- Gives a four-wheeled pool robot its grip on wet tile, concrete and liner, on floors and walls.
- Sits on a rim 198.8 mm in diameter and 36 mm wide.
- The rim has 24 lugs at its outer edge, evenly spaced, each 6 mm wide, 1.2 high and 3 long across the tread.
- The axle is 105 mm above the ground.
- Drive: up to 9.5 N m, either way, at 25.5 rpm.
- Weight: up to 93 N on one tyre, out of the water.
- Must not creep round the rim or walk off it, yet come off by hand when worn.
- Chlorine, salt, sun and abrasive pool plaster.
- 80,000 a year.

TPU resists abrasion and stretches enough to go on without glue. The bore is moulded at 196.4 mm, so the rim stretches it by 1.2 %. That alone may not hold 9.5 N m, which is 90 N at the tread. Pockets for the 24 lugs take it, at about 4 N each.

A lip 2.8 mm thick folds over the rim's outer face and fixes the tyre's place. The inner side has none, so the mould's core draws out there, and the shallow pockets strip off it.

The band is 3.8 mm thick in the middle, and the tread rises 1.9 mm above it to a radius of 103.9 as moulded. Stretched over the rim it grows to 105, the height of the axle; moulded at 105 it would grow to 106.1, and the axle would stand 1.1 mm too high. Eighteen round pads, about 19 mm across, are joined by a central strip 8 mm wide. Between each two pads, two ribs run across nearly the full width, to give edges square to the travel. They come level with the tread beside the strip, and stay 0.9 mm short at their ends.

The part in FreeCAD (millimetres):

```python
"""Tyre, about its axle: z = 0 is the middle of the tread, and z points out of the robot's side."""

import FreeCAD as App
import Part
from FreeCAD import Vector

SIDES = (-1, 1)
RIM_R, RIM_HALF, TYRE_R, TYRE_HALF, CARCASS_R, TYRE_LIP, TREADS = 99.4, 18, 103.9, 20.8, 102, 92.3, 18  # TYRE_R is as moulded: stretched over the rim, the tread grows to 105
RIM_KEYS, KEY_W, KEY_FROM, KEY_HIGH = 24, 6, 15, 1.2  # lugs on the rim sit in pockets of the tyre, which can neither slip nor walk off
TYRE_STRETCH = 1.2
O, Z = Vector(0, 0, 0), Vector(0, 0, 1)


def closed(*points):
    """A face within the given corner points, joined by straight lines."""
    corners = [Vector(*p) for p in points]
    return Part.Face(Part.makePolygon(corners + corners[:1]))


def turned(*points, start=0):
    """A section (r, z) turned about the z axis, with its seam at the angle start."""
    return closed(*[(r, 0, z) for r, z in points]).revolve(O, Z, 360).rotated(O, Z, start)


def polar(shape, r, count, start=0):
    """Copies of the shape, moved out to the radius r and spread round the z axis."""
    return [shape.translated(Vector(r, 0, 0)).rotated(O, Z, start + 360 * k / count) for k in range(count)]


def stud(r, height):
    """A cylinder that stands on the origin and points along x."""
    return Part.makeCylinder(r, height).rotated(O, Vector(1, 1, 1), 120)


def rim_keys(r, play=0):
    """They stand at the rim's outer edge, with a ramp toward it."""
    half, low = KEY_W / 2 + play, KEY_FROM - play
    key = closed(*[(r + out, -half, z) for out, z in ((-1, low), (KEY_HIGH, low), (KEY_HIGH, RIM_HALF - 1), (0, RIM_HALF), (-1, RIM_HALF))]).extrude(Vector(0, 2 * half, 0))
    return polar(key, 0, RIM_KEYS)


bore, edge = RIM_R - TYRE_STRETCH, TYRE_HALF - 3
seam = 7.5  # under a rib

band = turned((100, -4.5), (TYRE_R + 2, -4), (TYRE_R + 2, 4), (100, 4.5), start=seam)
band = band.fuse(polar(stud(9.6, 7), 99.6, TREADS))
band = band.common(turned((0, -15), (TYRE_R - 0.45, -15), (TYRE_R - 0.3, -0.7), (TYRE_R, -0.3), (TYRE_R, 0.3), (TYRE_R - 0.3, 0.7), (TYRE_R - 0.45, 15), (0, 15), start=seam))  # with a seam round its middle
band = band.cut(polar(stud(2.4, 2), TYRE_R - 0.7, TREADS))

rib = turned((0, -18.4), (1.2, -18.4), (1.7, -17.6), (2.7, -2), (2.7, 2), (1.7, 17.6), (1.2, 18.4), (0, 18.4), start=180)
rib = rib.cut(Part.makeBox(8, 18, 60, Vector(-9, -9, -30)))
dash = turned((0, -2.5), (0.8, -2.5), (1.2, -1.7), (1.2, 1.7), (0.8, 2.5), (0, 2.5), start=180)

tyre = turned((bore, -TYRE_HALF), (CARCASS_R - 0.6, -TYRE_HALF), (CARCASS_R, 0), (CARCASS_R - 0.6, TYRE_HALF), (TYRE_LIP, TYRE_HALF), (TYRE_LIP, RIM_HALF), (bore, RIM_HALF), start=seam)
shoulders = [e for e in tyre.Edges if isinstance(e.Curve, Part.Circle) and abs(e.CenterOfMass.z) > edge + 1 and e.Curve.Radius > RIM_R]
tyre = tyre.makeFillet(2, shoulders)
ribs = [r for start in (7.5, 12.5) for r in polar(rib, CARCASS_R - 0.7, TREADS, start)]
dashes = [d for s in SIDES for d in polar(dash.translated(Vector(0, 0, s * 15.5)), CARCASS_R - 0.8, TREADS)]
tyre = tyre.fuse([band, *ribs, *dashes])
tyre = tyre.cut(rim_keys(bore, 0.1))

result = tyre.removeSplitter()
Part.show(result)
```
